Design an indoor camera drone's cover, a bright, glossy little animal that holds the camera. Millimetres from the floor under the centre, x forward, y left.

It rests on posts at (0, ±18), z 23.3, under 1.4 screws with 3.8 heads. Round these posts it also holds down the flight board's rubber grommets, 4.6 dia. Flight board top: z 22.7. Keep clear of the duct lips, 36.8 dia at x, y ±23.35, top z 23.7.

The camera looks along +x at z 32.7. Its lens head, 10 dia, ends at x 14.9; its 10 square holder sits on a 12 x 12 board, front face x 3.3. Behind stands the video transmitter, 18 wide, 12 high, 1.2 thick, from x -0.8, same height. Its antenna tab, 6.1 wide at y -4.5, exits the roof, with the antenna's root, 3.8 wide, bulging 1.4 behind it. A pin must reach its button at (-1.7, 4.5). It reaches 70 °C in flight, 105 °C standing. Foam fills the gap between boards.

Expect 1 m falls; 100,000 a year.

Seats for two boards rule out a formed film, so this is an injection moulding in red ABS with a polished cavity and a wall of about 0.9 mm. It becomes a fish: a beak ahead, wings over the posts and a toothed fin, cored from inside so that it doesn't sink.

The tool opens along z, and one slide forms the 10.3 mm lens hole. Inside, two ribs seat the camera's board and key its square holder. Behind them two grooves, 1.3 mm wide for the 1.2 mm transmitter and closed at the top, let it slide up to a stop and press the pad on the camera. Neutral silicone in the grooves, which bears the heat, keeps it from sliding down again in a fall.

Air enters under the rim, 1.3 mm above the board, and leaves behind the antenna slot. Even so, ABS softens near 105 °C, so long standing needs a warning. A 1.8 mm hole sits over the button. The screw heads sink into recesses in the wings, over 0.9 mm floors that also hold the grommets down.

The model, in CadQuery:

```python
"""Canopy."""

import math
import cadquery as cq

DRAFT = 1
ROTOR_PITCH = 46.7
POST_R = 18
POST_TOP = 23.3
PAD_GAP = 2.1
SCREW_CLEAR = 1.7
SKIN = [
    (-34.1, 0.5, 0.4, 21.0, 21.5, 0.3),
    (-34.0, 1.5, 1.3, 21.2, 22.4, 0.3),
    (-33.0, 2.8, 2.5, 22.0, 24.7, 0.2),
    (-31.2, 4.0, 3.7, 23.2, 27.6, 0.1),
    (-28.5, 4.8, 4.5, 24.2, 31.2, 0),
    (-25.0, 4.9, 4.7, 24.8, 34.4, 0),
    (-20.5, 5.0, 4.8, 25.0, 37.4, 0),
    (-16.5, 6.0, 5.8, 25.1, 39.4, 0.1),
    (-12.8, 8.2, 7.9, 25.2, 40.8, 0.2),
    (-9.6, 11.0, 10.3, 25.3, 41.6, 0.35),
    (-7.4, 14.3, 11.6, 25.6, 42.0, 0.5),
    (-5.4, 18.6, 12.4, 25.9, 42.2, 0.6),
    (-2.9, 22.0, 13.0, 26.0, 42.3, 0.7),
    (0.0, 23.3, 13.3, 26.0, 42.2, 0.75),
    (2.9, 22.0, 13.1, 26.0, 41.9, 0.8),
    (5.4, 18.9, 12.5, 25.8, 41.4, 0.85),
    (7.4, 14.8, 11.7, 25.5, 40.9, 0.9),
    (9.3, 11.3, 10.6, 25.3, 40.2, 0.9),
    (11.0, 9.7, 9.4, 25.1, 39.5, 0.9),
    (12.1, 8.7, 8.4, 25.0, 38.7, 0.9),
    (12.4, 8.3, 7.6, 25.0, 36.3, 0.9),
    (12.6, 8.1, 7.2, 25.0, 33.0, 0.8),
    (12.8, 7.9, 7.0, 24.9, 29.3, 0.6),
    (13.2, 7.6, 6.9, 24.8, 27.0, 0.3),
    (14.6, 6.5, 6.0, 24.5, 26.3, 0.2),
    (17.2, 4.8, 4.5, 23.9, 26.1, 0.3),
    (20.8, 3.8, 3.6, 23.1, 25.8, 0.4),
    (24.6, 3.5, 3.3, 22.2, 25.1, 0.4),
    (27.2, 3.0, 2.8, 21.3, 23.9, 0.4),
    (28.4, 2.1, 1.9, 20.7, 22.4, 0.4),
    (28.9, 1.1, 1.0, 20.4, 21.3, 0.4),
    (29.0, 0.4, 0.3, 20.3, 20.8, 0.4),
]
ROOM = [
    (-33.1, 0.4, 0.3, 20.6, 21.2, 0.3),
    (-33.0, 1.1, 1.0, 20.9, 22.2, 0.3),
    (-32.2, 2.0, 1.9, 21.7, 24.1, 0.3),
    (-30.4, 3.2, 3.0, 23.0, 27.0, 0.2),
    (-27.8, 3.9, 3.6, 24.0, 30.5, 0),
    (-24.4, 4.0, 3.8, 24.6, 33.6, 0),
    (-20.0, 4.2, 4.0, 24.8, 36.5, 0),
    (-16.1, 5.2, 5.0, 24.8, 38.6, 0),
    (-12.3, 7.5, 7.1, 24.8, 39.9, 0.2),
    (-9.1, 10.4, 9.5, 25.0, 40.8, 0.4),
    (-6.6, 13.7, 11.1, 25.4, 41.2, 0.5),
    (-3.3, 14.8, 12.1, 25.8, 41.4, 0.7),
    (0.0, 15.0, 12.4, 25.8, 41.3, 0.8),
    (3.3, 14.8, 12.2, 25.8, 40.9, 0.8),
    (6.5, 13.9, 11.2, 25.4, 40.2, 0.9),
    (8.8, 10.8, 9.8, 24.9, 39.4, 0.9),
    (10.3, 9.1, 8.7, 24.6, 38.8, 1),
    (11.2, 8.4, 8.0, 24.5, 38.2, 0.9),
    (11.5, 8.0, 7.4, 24.5, 36.0, 0.9),
    (11.7, 7.9, 7.1, 24.5, 32.8, 0.8),
    (11.9, 7.6, 6.7, 24.4, 29.2, 0.6),
    (12.5, 7.1, 6.5, 24.2, 26.4, 0.4),
    (14.3, 5.5, 5.3, 23.9, 25.4, 0.3),
    (17.0, 3.8, 3.7, 23.4, 25.2, 0.4),
    (20.7, 2.9, 2.8, 22.7, 24.9, 0.5),
    (24.3, 2.6, 2.4, 21.8, 24.2, 0.5),
    (26.7, 2.2, 2.0, 20.9, 23.0, 0.5),
    (27.7, 1.4, 1.2, 20.3, 21.7, 0.4),
    (28.0, 0.7, 0.6, 20.0, 20.8, 0.4),
    (28.1, 0.3, 0.2, 19.9, 20.4, 0.4),
]
LOFT_FOOT = 17
ROUND_DOME = ((1, 0.1), (0.93, 0.33), (0.8, 0.62), (0.6, 0.88), (0.3, 1))  # shares of the dome's half width and height
FULL_DOME = ((1, 0.1), (0.985, 0.33), (0.94, 0.64), (0.84, 0.92), (0.42, 1))
RIM_Z, RIM_FLAT, RIM_ENDS = 24, (-25, 10), ((-40, 16.7), (35, 18.1))  # level between the ducts, drooping at tail and beak
FIN_TEETH = ((-20.3, 41.6), (-23.6, 39.1), (-25.7, 36.5), (-27.7, 34.1), (-29.5, 31.9), (-31, 30), (-32.4, 28.2))
FIN_NOSE, FIN_ROOT, FIN_RISE, FIN_RAKE, TOOTH_R = (-8, 41.5), ((-32.8, 24.5), (-28, 24.5), (-8, 38)), 0.3, 0.2, 0.6
FIN_SECTION = ((2, 5.5), (1.8, 3.2), (1.45, 1.1), (0.9, 0.05), (0, 0))  # half width, depth below the teeth
FIN_CORE, FIN_CORE_W = ((-9, 37), (-10.5, 40.7), (-14, 40.75), (-19.3, 40.3), (-22.4, 38), (-26.6, 33.2), (-27, 29)), 1.2
RECESS_D, BOSS_D, BOSS_FLOOR = 4.2, 5.6, 0.9
BUTTON_AT, BUTTON_HOLE = (-1.7, 4.5), 1.8  # a pin reaches the channel button through the roof
VENT_BACK = 0.9  # the roof is open so far behind the antenna's root, over the transmitter
CAMERA_RIB_Z, CAMERA_RIB_T, RIB_DRAFT, GROOVE_DEPTH, GROOVE_PLAY = 27.2, 0.6, 0.6, 1.2, 0.1
LENS_Z = 32.7
LENS_D = 10
LENS_HEAD = 3.6
HOLDER_FRONT = 10.5
HOLDER_BASE = 10
VTX_X = -0.8
VTX_T = 1.2
VTX_W = 18
VTX_H = 12
SENSOR_X = VTX_X + VTX_T + PAD_GAP
SENSOR_T = 0.8
TAB_W, TAB_TOP, ROOT_R, SLOT_PLAY = 6.1, 10.6, 1.4, 0.15
ANTENNA_Y = -4.5


def fair_curve(points):
    """A cubic curve that follows a polygon of control points."""
    p = [cq.Vector(*point) for point in points]
    knots = [p[0], (p[1] * 3 + p[2] * 7 + p[3] * 2) * (1 / 12)]
    knots += [(p[k - 1] + p[k] * 4 + p[k + 1]) * (1 / 6) for k in range(3, len(p) - 3)]
    knots += [(p[-2] * 3 + p[-3] * 7 + p[-4] * 2) * (1 / 12), p[-1]]
    tangents = [(p[1] - p[0]) * 3, (p[-1] - p[-2]) * 3]
    return cq.Edge.makeSpline(knots, tangents=tangents, parameters=[float(k) for k in range(len(knots))], scale=False)


def faired(rows):
    """Twice as many rows, on a fair curve that follows the given ones and never overshoots them."""
    def mix(weights, some):
        return tuple(sum(w * v for w, v in zip(weights, column)) / sum(weights) for column in zip(*some))

    padded = [mix((2, -1), rows[:2]), *rows, mix((-1, 2), rows[-2:])]
    pairs = [(mix((1, 4, 1), padded[k:k + 3]), mix((1, 23, 23, 1), padded[k:k + 4])) for k in range(len(rows) - 1)]
    return [row for pair in pairs for row in pair] + [rows[-1]]


def canopy_section(x, rim, dome, foot, crown, full):
    """Across the canopy at x: up the skirt, in over the wing, round the blend and over the dome."""
    wing, high = rim - dome, crown - foot
    edge, blend = foot - 0.6 - 0.065 * wing, 0.3 * wing / (1 + 0.25 * wing)
    half = [(rim + 0.15, LOFT_FOOT), (rim + 0.03, edge - 1.6), (rim, edge - 0.6), (rim - blend, edge), (dome + wing / 2, (edge + foot) / 2), (dome + blend, foot)]
    half += [(dome * (a + (c - a) * full), foot + high * (b + (d - b) * full)) for (a, b), (c, d) in zip(ROUND_DOME, FULL_DOME)]
    points = [(x, y, z) for y, z in half] + [(x, 0, crown)] + [(x, -y, z) for y, z in reversed(half)]
    return cq.Wire.assembleEdges([fair_curve(points), cq.Edge.makeLine(cq.Vector(*points[-1]), cq.Vector(*points[0]))])


def canopy_loft(rows):
    return cq.Solid.makeLoft([canopy_section(*row) for row in faired(faired(rows))])


def above_rim():
    """All that lies above the canopy's rim, which droops at beak and tail."""
    tail, beak = [cq.Vector(x, 0, z) for x, z in RIM_ENDS]
    back, front = [cq.Vector(x, 0, RIM_Z) for x in RIM_FLAT]
    over_tail, over_beak = cq.Vector(tail.x, 0, 2 * LENS_Z), cq.Vector(beak.x, 0, 2 * LENS_Z)
    outline = cq.Wire.assembleEdges([
        cq.Edge.makeLine(back, front),
        cq.Edge.makeTangentArc(front, cq.Vector(1, 0, 0), beak),
        cq.Edge.makeLine(beak, over_beak),
        cq.Edge.makeLine(over_beak, over_tail),
        cq.Edge.makeLine(over_tail, tail),
        cq.Edge.makeTangentArc(back, cq.Vector(-1, 0, 0), tail),
    ])
    return cq.Workplane("XZ").add(outline).toPending().extrude(ROTOR_PITCH, both=True)


def fin():
    """The toothed fin, thinner toward its teeth."""
    steps = [FIN_TEETH[0]]
    for (x, z), (next_x, next_z) in zip(FIN_TEETH, FIN_TEETH[1:]):
        notch_x = x - FIN_RAKE * (z - next_z)
        steps += [(notch_x, next_z + FIN_RISE * (notch_x - next_x)), (next_x, next_z)]
    side = (
        cq.Workplane("XZ")
        .moveTo(*FIN_NOSE)
        .sagittaArc(steps[0], -0.3)
        .polyline([*steps[1:], *FIN_ROOT], includeCurrent=True)
        .close()
        .val()
    )
    side = side.fillet2D(TOOTH_R, [v for v in side.Vertices() if min(math.dist((v.X, v.Z), tooth) for tooth in FIN_TEETH) < 0.01])
    slices = [(-y, drop) for y, drop in FIN_SECTION] + list(reversed(FIN_SECTION[:-1]))
    return cq.Solid.makeLoft([side.moved(cq.Location((0.45 * drop, y, -drop))) for y, drop in faired(faired(slices))])


def canopy_outside():
    return cq.Workplane(obj=canopy_loft(SKIN)).union(cq.Workplane(obj=fin()))


def drafted_block(x, y, z, length, width, height, taper):
    """A block that stands on a rectangle with its low corner at x, y, z and narrows by the taper."""
    inset = 2 * abs(height) * math.tan(math.radians(taper))
    return (
        cq.Workplane("XY", origin=(x + length / 2, y + width / 2, z))
        .rect(length, width)
        .workplane(offset=height)
        .rect(length - inset, width - inset)
        .loft(ruled=True)
    )


def camera_ribs():
    """On the left: the rib on which the camera's board seats and which keys its holder, and behind it the groove, closed at the top, for the transmitter."""
    top, stop, slot, floor = LENS_Z + TAB_TOP, LENS_Z + VTX_H / 2, VTX_T + GROOVE_PLAY, VTX_W / 2 + GROOVE_PLAY
    mouth, lean = VTX_W / 2 - GROOVE_DEPTH, math.tan(math.radians(RIB_DRAFT)) * (stop - CAMERA_RIB_Z)
    back = VTX_X - lean - CAMERA_RIB_T
    high = top - CAMERA_RIB_Z
    front_rib = drafted_block(SENSOR_X + SENSOR_T + lean, HOLDER_BASE / 2 + SLOT_PLAY + lean, CAMERA_RIB_Z, CAMERA_RIB_T, VTX_W / 2, high, -RIB_DRAFT)
    back_rib = drafted_block(back, mouth + lean, CAMERA_RIB_Z, CAMERA_RIB_T, VTX_W / 2, high, -RIB_DRAFT)
    guide = drafted_block(back, mouth + lean, CAMERA_RIB_Z, slot + 2 * (lean + CAMERA_RIB_T), floor - mouth + CAMERA_RIB_T, high, -RIB_DRAFT)
    groove = drafted_block(VTX_X, -floor, stop, slot, 2 * floor, -VTX_H, -RIB_DRAFT)
    lead_in = drafted_block(VTX_X - lean - 0.3, -floor - lean - 0.3, CAMERA_RIB_Z, slot + 2 * lean + 0.6, 2 * (floor + lean) + 0.6, 0.8, 30)
    return back_rib.union(guide).union(front_rib).cut(groove).cut(lead_in)


def canopy_room():
    """The hollow under the canopy, with a groove up into the fin, less the ribs that carry camera and transmitter."""
    wedge = (
        cq.Workplane("YZ")
        .polyline([
            (-FIN_CORE_W / 2 - 0.25, FIN_CORE[-1][1] - 1),
            (FIN_CORE_W / 2 + 0.25, FIN_CORE[-1][1] - 1),
            (FIN_CORE_W / 2, FIN_NOSE[1]),
            (-FIN_CORE_W / 2, FIN_NOSE[1]),
        ])
        .close()
        .extrude(-ROTOR_PITCH)
    )
    groove = cq.Workplane("XZ").polyline(FIN_CORE).close().extrude(FIN_CORE_W, both=True).intersect(wedge)
    ribs = camera_ribs()
    return cq.Workplane(obj=canopy_loft(ROOM)).union(groove).cut(ribs).cut(ribs.mirror("XZ"))


def at_posts(z, shape):
    """The shape on both wing posts, at height z."""
    return cq.Workplane("XY", origin=(0, 0, z)).pushPoints([(0, POST_R), (0, -POST_R)]).eachpoint(lambda loc: shape.moved(loc))


def wing_bosses():
    return at_posts(POST_TOP, cq.Solid.makeCone(BOSS_D / 2 - 0.2, BOSS_D / 2, BOSS_FLOOR))


def roof_outline(play):
    """The transmitter's tab with the bulge of the antenna's root, the vent behind it and the button's hole, from above."""
    return (
        cq.Sketch()
        .push([(VTX_X + VTX_T / 2, ANTENNA_Y)])
        .rect(VTX_T + 2 * play, TAB_W + 2 * play)
        .reset()
        .push([(VTX_X, ANTENNA_Y)])
        .ellipse(ROOT_R + play, ROOT_R + 0.5 + play)
        .reset()
        .push([(VTX_X + VTX_T + play + TAB_W / 2, ANTENNA_Y)])
        .rect(TAB_W, TAB_W, mode="s")
        .reset()
        .push([(VTX_X - VENT_BACK, ANTENNA_Y)])
        .ellipse(ROOT_R + play, ROOT_R + 0.5)
        .reset()
        .push([BUTTON_AT])
        .circle(BUTTON_HOLE / 2)
        .reset()
        .clean()
    )


def canopy_holes():
    """The screw holes with their recesses, the antenna's slot with its vent, and the hole over the channel button."""
    roof = LENS_Z + VTX_H / 2
    recesses = at_posts(POST_TOP + BOSS_FLOOR, cq.Solid.makeCone(RECESS_D / 2 - 0.05, RECESS_D / 2 + 0.15, 3))
    screws = at_posts(POST_TOP - BOSS_FLOOR, cq.Solid.makeCone(SCREW_CLEAR / 2 - 0.05, SCREW_CLEAR / 2 + 0.05, 2 * BOSS_FLOOR))
    openings = cq.Workplane("XY", origin=(0, 0, roof + 0.8)).placeSketch(roof_outline(SLOT_PLAY)).extrude(TAB_TOP - VTX_H / 2)
    return openings.union(recesses).union(screws)


def lens_hole():
    radius = LENS_D / 2 + SLOT_PLAY
    return cq.Workplane(obj=cq.Solid.makeCone(
        radius,
        radius + LENS_HEAD * math.tan(math.radians(DRAFT)),
        LENS_HEAD,
        cq.Vector(HOLDER_FRONT, 0, LENS_Z),
        cq.Vector(1, 0, 0),
    ))


def make_canopy():
    return (
        canopy_outside()
        .intersect(above_rim())
        .cut(canopy_room())
        .union(wing_bosses())
        .cut(canopy_holes())
        .cut(lens_hole())
    )


result = make_canopy()
```
